Inside a patient table, a welded carriage rides up and down and carries the tilt pivot. This is its far wall; 12 are needed a year. Zero is below the pivot, level with the top of the carriage's floor plate, with x toward the patient's feet.

The pivot is a 22 mm trunnion at height 460, held by three M5 screws on a 42 mm circle. It presses down with 12 kN. On the outer face runs a 23 mm wide guide rail, 516 long, upright at x -150 from height -73 to 443, screwed with M6 every 60 mm. Its blocks push it sideways with 7.7 kN each. The wall stands on the floor plate, which starts at x -119, and is welded to it and to a cross web at x -172 to -157, up to height 285. A cylinder's 20 mm pin at (190, 76) must be reachable from outside.

Pivot, rail and floor all meet in this one plate, so I cut it from 15 mm S235 by laser, weld the carriage, and only then drill, ream the pivot and mill the rail's seat. Any welding distortion has happened by then, so these cuts come out true.

The rail's seat is 3 mm deep and 0.05 mm wider than the rail, so its shoulders take the side load. As the rail hangs below the floor plate, the wall continues down as a 60 mm wide strip that passes in front of the floor's edge.

From the floor the outline narrows up toward the trunnion, following the load down. There, the bore's inner chamfer and the 3 mm relief under the trunnion's flange leave 11.2 mm to bear. 12,000 / (22 × 11.2) = 49 MPa of mean bearing pressure is still modest for mild steel, and the three screws keep the trunnion from tipping.

A 34 mm hole opposite the cylinder's pin gives access to it. Three 6.6 mm holes hold the carriage down for milling. There is also a 130 mm hole in the middle, and an M6 hole beyond each end of the rail.

CAD program (FreeCAD, mm):

```python
"""Far carriage side. It is drawn with x toward the patient's feet, as in the brief, and mirrored at the end, so in the result x runs toward the head. y runs up from 300 below the brief's zero, and z runs outward from the inner face."""

import math
import FreeCAD as App
import Part
from FreeCAD import Vector


def grid(xs, ys):
    return [(x, y) for x in xs for y in ys]


def polar(r, angle):
    return r * math.cos(math.radians(angle)), r * math.sin(math.radians(angle))


def circle_of(d, count, start=0):
    return [polar(d / 2, start + 360 * k / count) for k in range(count)]


def around(centres, pattern):
    return [(x + u, y + v) for x, y in centres for u, v in pattern]


def turned(points, angle, centre=(0, 0)):
    c, s = polar(1, angle)
    return [(centre[0] + x * c - y * s, centre[1] + x * s + y * c) for x, y in points]


CLEAR = {3: 3.4, 4: 4.5, 5: 5.5, 6: 6.6, 8: 9, 10: 11, 12: 13.5}
LEAD_IN = 0.8
SEAT_PLAY = 0.05
RAIL_W = 23
RAIL_PITCH = 60
LIFT_SEAT = 3
BUFFER_D = 20
LIFT_RAIL_X = -150
CARRIAGE_T = 15
FLOOR_Z = 280
SHELF_T = 20
LIFT_RAIL_Z = 485
LIFT_RAIL_L = 516
PIVOT_Z = 760
TRUNNION_D = 22
TRUNNION_BOLTS = circle_of(42, 3, 90)
CYLINDERS = [(190, 0), (0, -160)]
CLEVIS_H = 76


def along(length, pitch=RAIL_PITCH):
    """Hole centres of a rail or rack, even about its middle."""
    count = int((length - 30) // pitch) + 1
    return [(pitch * (k - (count - 1) / 2), 0) for k in range(count)]


def holes(body, points, d):
    """Holes square to the plate, right through."""
    return body.cut([Part.makeCylinder(d / 2, CARRIAGE_T + 2, Vector(x, y, -1)) for x, y in points])


def lead_in(body, at, d, z, inward, width=LEAD_IN):
    """Chamfers the mouth of a fitted bore."""
    return body.cut(Part.makeCone(d / 2 + width, d / 2 - width, 2 * width, Vector(*at, z), Vector(0, 0, inward)))


def guide_seat(body, centre, size, z0, z1):
    """Milled flat for a rail or a block; the shoulders take its side load."""
    corner = Vector(centre[0] - size[0] / 2, centre[1] - size[1] / 2, z0)
    return body.cut(Part.makeBox(size[0], size[1], z1 - z0, corner))


def outline(*corners):
    """A face through corners (x, y) or (x, y, radius)."""
    points = [Vector(c[0], c[1], 0) for c in corners]
    arcs, ends = [], []
    for i, corner in enumerate(corners):
        p = points[i]
        if len(corner) < 3:
            arcs.append(None)
            ends.append((p, p))
            continue
        r = corner[2]
        u = (points[i - 1] - p).normalize()
        v = (points[(i + 1) % len(points)] - p).normalize()
        half = u.getAngle(v) / 2
        start = p + u * (r / math.tan(half))
        end = p + v * (r / math.tan(half))
        middle = p + (u + v).normalize() * (r / math.sin(half) - r)
        arcs.append(Part.Arc(start, middle, end).toShape())
        ends.append((start, end))
    edges = []
    for i, arc in enumerate(arcs):
        if arc:
            edges.append(arc)
        edges.append(Part.LineSegment(ends[i][1], ends[(i + 1) % len(ends)][0]).toShape())
    return Part.Face(Part.Wire(edges))


SHELF_Z = FLOOR_Z + SHELF_T
LIFT_BUFFERS = grid((LIFT_RAIL_X,), [LIFT_RAIL_Z + way * (LIFT_RAIL_L + BUFFER_D) / 2 for way in (-1, 1)])
LIFT_RAIL_BOLTS = along(LIFT_RAIL_L)
SIDE_WAY = (-30, 450)
RAIL_SEAT_W = RAIL_W + SEAT_PLAY
CARRIAGE_SEAT = ((LIFT_RAIL_X, LIFT_RAIL_Z), (RAIL_SEAT_W, LIFT_RAIL_L + 80), CARRIAGE_T - LIFT_SEAT, CARRIAGE_T)
CARRIAGE_TOOLING = [(-100, 340), (100, 340), (-60, 660)]


def trunnion_seat(body, at, thickness):
    body = holes(body, [at], TRUNNION_D)
    body = lead_in(body, at, TRUNNION_D, thickness, -1)
    body = lead_in(body, at, TRUNNION_D, 0, 1)
    return holes(body, around([at], TRUNNION_BOLTS), 5)


def make_carriage_side():
    front, back, low, high = LIFT_RAIL_X - 30, LIFT_RAIL_X + 30, LIFT_BUFFERS[0][1] - 12, LIFT_BUFFERS[1][1] + 12
    side = outline((front, low, 5), (back, low, 5), (back, SHELF_Z), (235, SHELF_Z), (235, SHELF_Z + 60, 20), (45, 640, 60), (38, PIVOT_Z + 38, 34),
                   (-45, PIVOT_Z + 38, 34), (-80, high, 30), (front, high, 10)).extrude(Vector(0, 0, CARRIAGE_T))
    side = guide_seat(side, *CARRIAGE_SEAT)
    side = trunnion_seat(side, (0, PIVOT_Z), CARRIAGE_T)
    side = holes(side, CARRIAGE_TOOLING, CLEAR[6])
    side = holes(side, turned(LIFT_RAIL_BOLTS, 90, (LIFT_RAIL_X, LIFT_RAIL_Z)) + LIFT_BUFFERS, 6)
    side = holes(side, [SIDE_WAY], 130)
    side = holes(side, [(CYLINDERS[0][0], SHELF_Z + CLEVIS_H)], 34)  # for the cylinder's pin
    return side


piece = make_carriage_side()

result = piece.mirror(Vector(0, 0, 0), Vector(1, 0, 0))
Part.show(result)
```
